- Hold a robot's shoulder drive in the mouth of a thin cast link, so that it can be taken out with hand tools.
- Datum: the link's mouth plane; plus is outward. Angles run anticlockwise, seen from outside, from the LED strip's lead at 0°.
- Link: bored 114.4 mm, 22 mm deep; bonded with 0.2 mm of glue.
- Drive: 92 mm housing, inserted from outside; its rim rests at +9 mm. Radial M4 threads at +4.5 mm, in four pairs with their middles at 44°, 134°, 224° and 314°; the two of a pair are 10° apart. A 5 mm radial dowel at the same height, at 90°, stands out 3.5 mm.
- Two stop blocks beside the housing: curved, 5.5 mm wide, 36° long between the centres of their round ends on a 99.7 mm circle, 100° apart at 175° and 275°, from +1 mm up. M3 screws hold them from behind, 14° to each side of their middles.
- A stop tooth passes above +11 mm, out to 52.5 mm radius.
- A light ring of 120 mm snaps on at the datum. Its LED strip needs a 109 mm seat up to +14 mm, and its lead a way back.
- Loads: 157 N m of drive torque, 157 N m tilting, 650 N m on a stop.
- 40 a year.

Nearly every surface is round and shares the drive's axis, so the socket is turned from both ends in 6061-T6. Pockets and slot are then milled, the holes drilled and the part anodised.

Behind the datum a 1.3 mm sleeve, 114 mm across, gives 20 mm of bond. A stop strike loads the glue with about 1.6 MPa.

In front, a thick collar bored 92 mm guides the housing over 10.5 mm. Eight M4 screws go in radially, with 3.5 mm of metal under their heads. The housing can only tip over the edge of its seated rim, so at 5 kN a screw and friction of 0.15 they resist 8 × 750 N × 46 mm = 276 N m of tilt, above the 157 N m. The drive's torque acts on the same screws, at right angles to the tilt: together the two ask for √(157² + 157²) = 222 N m, which the screws still hold. An open slot takes the dowel as the drive slides in.

The stop blocks sit in pockets 8 mm deep, whose ends take the blow.

Above +9 mm only a 1.5 mm lip remains. It carries the LED strip outside and leaves the track for the stop tooth inside. A groove and rim at the datum hold the light ring, and a 3 mm hole lets the strip's lead through.

The model, in FreeCAD:

```python
"""Large drive socket. Bonded into a link's mouth; the drive housing is pushed in and held by radial screws."""

import math
import FreeCAD as App
import Part
from FreeCAD import Vector

SEAT_WALL = 1.8
GLUE_GAP, BOND = 0.2, 20  # play and overlap of the inserts, which are bonded in a jig with gap-filling epoxy
RING_PROUD = 1
RING_WALL = 1.5
BEAD, BEAD_DEPTH, RIM_TOP = 1.2, 1, 2.7  # the ring's bead snaps in behind a rim
DECK = 3
CLEAR = {2: 2.4, 2.5: 2.9, 3: 3.4, 4: 4.5}  # ISO 273 clearance holes
SINK = {2: 4.2, 2.5: 5, 3: 6, 4: 7.5}  # counterbores
EDGE = 0.3  # lead-in chamfer
LIP = 1.5
SLEEVE_WALL = 1.3
WEB = 1.5
CORNER = 1.5  # left by the mill
BLOCK_W, BLOCK_FLOOR, BLOCK_PLAY = 5.5, 1, 0.1  # the block lies in a pocket, whose ends take the blow
BLOCK_SCREW = 3
BLOCK_SCREW_AT = 14
BLOCK_STEP = 100  # between a socket's two pockets; a roll axis has a block in the first, a pitch axis in both
INDEX_L = 10
INDEX_PROUD = 3.5
INDEX_PLAY = 0.02
UNDER_HEAD = 3.5  # socket wall under a radial screw
LEAD_HOLE = 3
NECK_AT = 90
ORIGIN, UP, DOWN = Vector(0, 0, 0), Vector(0, 0, 1), Vector(0, 0, -1)


class Drive:
    """One size of drive. z runs along the axis toward the output, from the mouth of the link that holds the motor."""

    def __init__(s, skin, band, ledge, z_ledge, z_gear, n, group_at, group, screw, index, block_at, block_arc, stator):
        s.skin, s.band, s.ledge, s.z_ledge, s.z_gear = skin, band, ledge, z_ledge, z_gear
        s.screw, s.index = screw, index
        s.block_at, s.block_arc = block_at, block_arc
        s.seat = s.skin - 2 * SEAT_WALL
        s.sleeve = s.seat - 2 * GLUE_GAP
        s.pilot = stator + 7
        s.rim = s.pilot / 2 + 0.7
        s.lip = s.ledge / 2 - LIP
        s.block_pcd = s.rim + s.lip
        # toward the output
        s.z_radial = s.z_gear / 2
        # screw circles; the radial screws stand in groups, so that a driver passes the links' necks
        s.radials = [group_at + 2 * k * 360 / n + angle for k in range(n // 2) for angle in group]
        s.notch_r = s.ledge / 2 - 0.8


def polar(r, angle, z=0):
    return Vector(r * math.cos(math.radians(angle)), r * math.sin(math.radians(angle)), z)


LARGE = Drive(
    skin=118, band=22, ledge=109, z_ledge=14, z_gear=9,
    n=8, group_at=44, group=(-5, 5), screw=4,
    index=5, block_at=175, block_arc=36,
    stator=85)


def outline(outside, inside):
    """The section of a turned piece. Both lists run toward +z; a corner is radius, z and perhaps a chamfer."""
    corners, points = [*outside, *inside[::-1]], []
    for k, (r, z, *cut) in enumerate(corners):
        for r2, z2, *_ in (corners[k - 1], corners[(k + 1) % len(corners)]) if cut else ():
            part = cut[0] / math.hypot(r2 - r, z2 - z)
            points.append((r + (r2 - r) * part, z + (z2 - z) * part))
        points += [] if cut else [(r, z)]
    return points


def section(outside, inside):
    points = [Vector(r, 0, z) for r, z in outline(outside, inside)]
    return Part.Face(Part.makePolygon(points + points[:1]))


def arc_slot(pcd, width, angle, z):
    """A round-ended band along a bolt circle, with its middle on +x."""
    r, half, end = pcd / 2, width / 2, angle / 2
    arcs = [
        Part.Arc(polar(r + half, -end, z), polar(r + half, 0, z), polar(r + half, end, z)),
        Part.Arc(polar(r + half, end, z), polar(r, end, z) + polar(half, end + 90), polar(r - half, end, z)),
        Part.Arc(polar(r - half, end, z), polar(r - half, 0, z), polar(r - half, -end, z)),
        Part.Arc(polar(r - half, -end, z), polar(r, -end, z) + polar(half, -end - 90), polar(r + half, -end, z)),
    ]
    return Part.Face(Part.Wire([arc.toShape() for arc in arcs]))


def block_places(s, count=2):
    return [s.block_at + k * BLOCK_STEP for k in range(count)]


def collar(s, ring):
    """What a light ring covers. Outside: the bead's groove, its rim and the light strip's ledge. Inside: the housing's seat, and the track of the stop dog."""
    rim = ring / 2 - RING_WALL - 0.05
    outside = [(rim - BEAD_DEPTH, 0), (rim - BEAD_DEPTH, BEAD), (rim, BEAD), (rim, RIM_TOP, 0.5), (s.ledge / 2, RIM_TOP), (s.ledge / 2, s.z_ledge, EDGE)]
    inside = [(s.pilot / 2, s.z_gear, EDGE), (s.lip, s.z_gear), (s.lip, s.z_ledge)]
    return outside, inside


def index_slot(s):
    """Its outer end, width and floor."""
    return s.pilot / 2 + INDEX_PROUD + CORNER, s.index + INDEX_PLAY, s.z_radial - s.index / 2 - 0.5


def collar_cuts(s):
    """Radial screws, the pockets of the stop blocks, the slot for the housing's dowel and the way for the light strip's lead."""
    end, width, floor = index_slot(s)
    cuts = []

    pocket = arc_slot(s.block_pcd, BLOCK_W + BLOCK_PLAY, s.block_arc, BLOCK_FLOOR).extrude(Vector(0, 0, s.z_gear - BLOCK_FLOOR))
    for at in block_places(s):
        cuts.append(pocket.rotated(ORIGIN, UP, at))
        for side in (-1, 1):
            place = polar(s.block_pcd / 2, at + side * BLOCK_SCREW_AT, BLOCK_FLOOR)
            cuts.append(Part.makeCylinder(CLEAR[BLOCK_SCREW] / 2, BLOCK_FLOOR + DECK, place, DOWN))

    slot = Part.makeBox(INDEX_L, width, s.z_gear - floor, Vector(end - INDEX_L, -width / 2, floor))
    slot = slot.makeFillet(CORNER, [e for e in slot.Edges if e.BoundBox.ZLength > 1])
    cuts.append(slot.rotated(ORIGIN, UP, NECK_AT))

    for angle in s.radials:
        place, outward = polar(s.pilot / 2 + UNDER_HEAD, angle, s.z_radial), polar(1, angle)
        cuts.append(Part.makeCylinder(SINK[s.screw] / 2, s.band, place, outward))
        cuts.append(Part.makeCylinder(CLEAR[s.screw] / 2, UNDER_HEAD + 1, place, outward * -1))

    cuts.append(Part.makeCylinder(LEAD_HOLE / 2, s.band + DECK, Vector(s.notch_r, 0, -DECK - 1), UP))
    return cuts


def socket_section(s):
    r, (outside, inside) = s.sleeve / 2, collar(s, s.skin + 2 * RING_PROUD)
    return ([(r, -BOND, 0.5), (r, 0), *outside],
            [(r - SLEEVE_WALL, -BOND), (r - SLEEVE_WALL, -WEB), (s.pilot / 2, -WEB, EDGE), *inside])


s = LARGE

socket = section(*socket_section(s)).revolve(ORIGIN, UP, 360)
socket = socket.cut(collar_cuts(s)).removeSplitter()

result = socket
Part.show(result)
```
